Design the cushion between a car jack and the painted steel plate under a car's sill. It sits in a steel channel, 51 mm long and 31 mm wide inside, with lips 9 mm high and inside corners of 3.25 mm radius. A steel pin holds it down: from the channel's floor rises a shoulder 10 mm in diameter and 3.3 mm high, and on that is a head 15 mm in diameter and 3 mm thick. Neither pin nor lips may touch the car. The plate is flat, at least 60 x 40 mm, often wet, and presses with up to 22 kN. The top may stand no more than 17 mm above the channel's floor. Yearly need: 100,000.

Grip on wet paint without scratching it calls for rubber, so this is a natural rubber block, compression moulded. It fills the channel at 51 x 31 mm, and its long lower edges are rounded to 3.25 mm to match the bends.

The body is 14.7 mm high, which puts 5.7 mm of rubber above the lips. The pin's head lies in a pocket at the bottom of a recess 19 mm wide and 8 mm deep, out of the car's reach. Under the head the rubber is 3.7 mm thick where the shoulder leaves 3.3, so it is squeezed by 0.4 mm and does not rattle.

On top are 22 domed studs, 0.8 mm high, which bite first and leave channels for water. They are low and round, so they fill and leave the mould easily.

Full load gives 22,000 / 1,300 mm² = 17 MPa on the top face. That is high for rubber, and how far it squashes has to be tested.

CAD program (OpenSCAD, mm):

```openscad
// Pad.

$fn = 96;

CLOSED_H = 115;
SHEET = 2.5;
BEND_R = 3.25;
SADDLE_TOP = 97;
PAD_L = 51;
PAD_W = 31;
PAD_CORNER_R = 2;
STUD_D = 2.6;
STUD_H = 0.8;
STUD_PITCH = [7.2, 8.2];
STUD_ROWS = [7, 4];
PAD_Z = SADDLE_TOP + SHEET;
PAD_H = CLOSED_H - STUD_H - PAD_Z;
RECESS_D = 19;
RECESS_H = 8;
PAD_HEAD_D = 15;
PAD_HEAD_H = 3;
PAD_SHOULDER_D = 10;
PAD_PLAY = 0.4;

dome_r = (pow(STUD_D, 2) / 4 + pow(STUD_H, 2)) / (2 * STUD_H);
dome_angle = asin(STUD_D / 2 / dome_r);
dome_steps = 5;
spots = [
    for (i = [0 : STUD_ROWS[0] - 1], j = [0 : STUD_ROWS[1] - 1])
        [(i - (STUD_ROWS[0] - 1) / 2) * STUD_PITCH[0],
         (j - (STUD_ROWS[1] - 1) / 2) * STUD_PITCH[1]]
];

eps = 0.01;

module block() {
    hull()
        for (x = [-1, 1], y = [-1, 1])
            translate([x * (PAD_L / 2 - PAD_CORNER_R), y * (PAD_W / 2 - PAD_CORNER_R), 0]) {
                cylinder(r = PAD_CORNER_R, h = PAD_H - STUD_H, $fn = 48);
                translate([0, 0, PAD_H - STUD_H])
                    rotate_extrude($fn = 48)
                        translate([PAD_CORNER_R - STUD_H, 0])
                            circle(r = STUD_H, $fn = 32);
            }
}

module profile() {
    rotate([90, 0, 90])
        linear_extrude(height = 2 * PAD_L, center = true)
            hull()
                for (y = [-1, 1], z = [BEND_R, 2 * PAD_H - BEND_R])
                    translate([y * (PAD_W / 2 - BEND_R), z])
                        circle(r = BEND_R);
}

module pad() {
    difference() {
        intersection() {
            block();
            profile();
        }
        translate([0, 0, -eps])
            cylinder(d = PAD_SHOULDER_D + PAD_PLAY, h = PAD_H + 2 * eps);
        translate([0, 0, PAD_H - RECESS_H])
            cylinder(d = RECESS_D, h = RECESS_H + eps);
        translate([0, 0, PAD_H - RECESS_H - PAD_HEAD_H])
            cylinder(d = PAD_HEAD_D + PAD_PLAY, h = RECESS_H + PAD_HEAD_H + eps);
    }
}

module stud() {
    rotate_extrude($fn = 24)
        polygon(concat(
            [[0, -eps], [STUD_D / 2, -eps]],
            [for (k = [dome_steps : -1 : 0])
                let (a = dome_angle * k / dome_steps)
                    [dome_r * sin(a), STUD_H - dome_r * (1 - cos(a))]]
        ));
}

module studs() {
    for (p = spots)
        if (norm(p) > (RECESS_D + STUD_D) / 2)
            translate([p[0], p[1], PAD_H])
                stud();
}

union() {
    pad();
    studs();
}
```
